Background: a toy dinosaur needs a short tail that a child can turn by hand and that stays where it is put. It will also be used as a handle.

Requirements, from the centre of the rump's outer face, with the axis pointing out:
- The rump is flat, 22 mm across and 2 mm thick, with a 15 mm hole. It is split through the hole, and its two halves close from the sides.
- The tail covers the rump's face and stands out by no more than 40 mm.
- It curves upward.
- Pull along the axis: 90 N, without coming out.
- Turns all round by hand, and stays at any angle.
- No hard point when a child falls on it.
- 100,000 a year.

A soft tail answers the fall and the setting together, so it is moulded in TPE of about 95 Shore A. No spring or washer is needed: the stem is 15.2 mm in a 15 mm hole, and its own squeeze holds the setting.

Since the rump closes from the sides, a flange can sit behind the wall without being forced through. It is 17.6 mm across and 1.8 mm thick. At 90 N it bears on a ring of 67 mm², about 1.4 MPa. The material is soft and the overlap is only 1.3 mm, so the pull must be tested.

The outside runs from 22 mm at the root to a blunt tip 29.3 mm out, sagging 5 mm below the axis before it rises. A tapered hollow from the root, about 10.8 mm wide at its mouth, takes out much of the thick middle, which would otherwise cool slowly and sink. The mould parts along the tail's middle, and a side core draws the hollow.

The part in build123d (millimetres):

```python
"""Tail. Z points out from the centre of the rump's outer face, and Y to the tail's underside."""

import math
from build123d import *

DRAFT = 0.6
TRUNK_WALL = 2
TAIL_ROWS = [(0, 0, 11), (4.5, 2.2, 9.6), (9.5, 4, 8), (17.5, 5, 5.4), (24, 4, 3.5), (27, 3.1, 2.6), (28.6, 2.6, 1.7), (29.3, 2.4, 0.7)]
TAIL_STEM_D, TAIL_FLANGE_D, TAIL_FOOT, TAIL_CORE_D, TAIL_CORE_L, TAIL_CORE_LEAN = 15, 17.6, -3.9, 11.4, 27, 8


def eased(rows, count, calm=0):
    """Rows at even steps, on curves that pass through the given ones and never overshoot them; calm: passes of smoothing."""
    steps = [max(abs(v - u) for u, v in zip(a, b)) for a, b in zip(rows, rows[1:])]
    rates = [[(v - u) / h for u, v in zip(a, b)] for a, b, h in zip(rows, rows[1:], steps)]
    slopes = [rates[0], *([2 * p * q / (p + q) if p * q > 0 else 0 for p, q in zip(a, b)] for a, b in zip(rates, rates[1:])), rates[-1]]
    out = []
    for i in range(count):
        s, k = i * sum(steps) / (count - 1), 0
        while k < len(steps) - 1 and s > steps[k]:
            s, k = s - steps[k], k + 1
        t, h = s / steps[k], steps[k]
        out.append([(1 + 2 * t) * (1 - t) ** 2 * a + t * (1 - t) ** 2 * h * p + t * t * (3 - 2 * t) * b + t * t * (t - 1) * h * q for a, b, p, q in zip(rows[k], rows[k + 1], slopes[k], slopes[k + 1])])
    return calmed(out, calm)


def calmed(rows, passes):
    for _ in range(passes):
        rows = [rows[0], *([(a + b * 2 + c) / 4 for a, b, c in zip(*three)] for three in zip(rows, rows[1:], rows[2:])), rows[-1]]
    return rows


Z = Vector(0, 0, 1)


def post(at, way, d, length, draft=DRAFT):
    """A round of diameter d at its start, which narrows by the draft along its way (or widens, if that is negative)."""
    plane, lean = Plane(at, z_dir=way), length * math.tan(math.radians(draft))
    return Solid.make_cone(d / 2, d / 2 - lean, length, plane) if draft else Solid.make_cylinder(d / 2, length, plane)


def turned(*points):
    """A solid of revolution about Z through (radius, height)."""
    return Solid.revolve(Face(Wire.make_polygon([(r, 0, z) for r, z in points])), 360, Axis.Z)


def tail_core(grow=0.0):
    way = Z.rotate(Axis.X, -TAIL_CORE_LEAN)
    return post(Z * TAIL_FOOT - way * 2, way, TAIL_CORE_D + 2 * grow, TAIL_CORE_L, TAIL_CORE_LEAN + 1.2)


with BuildPart() as tail:
    for along, hang, r in eased(TAIL_ROWS, 14):
        with BuildSketch(Plane.XY.offset(along)):
            with Locations((0, hang)):
                Circle(r)
    loft()
    back = -TRUNK_WALL - 0.1  # the stem, of 95 Shore A, is tight in the trunk and keeps the tail where it is set
    add(turned((0, 0), (TAIL_STEM_D / 2 + 0.1, 0), (TAIL_STEM_D / 2 + 0.1, back), (TAIL_FLANGE_D / 2, back), (TAIL_FLANGE_D / 2, TAIL_FOOT), (0, TAIL_FOOT)))
    add(tail_core(), mode=Mode.SUBTRACT)

result = tail.part
```
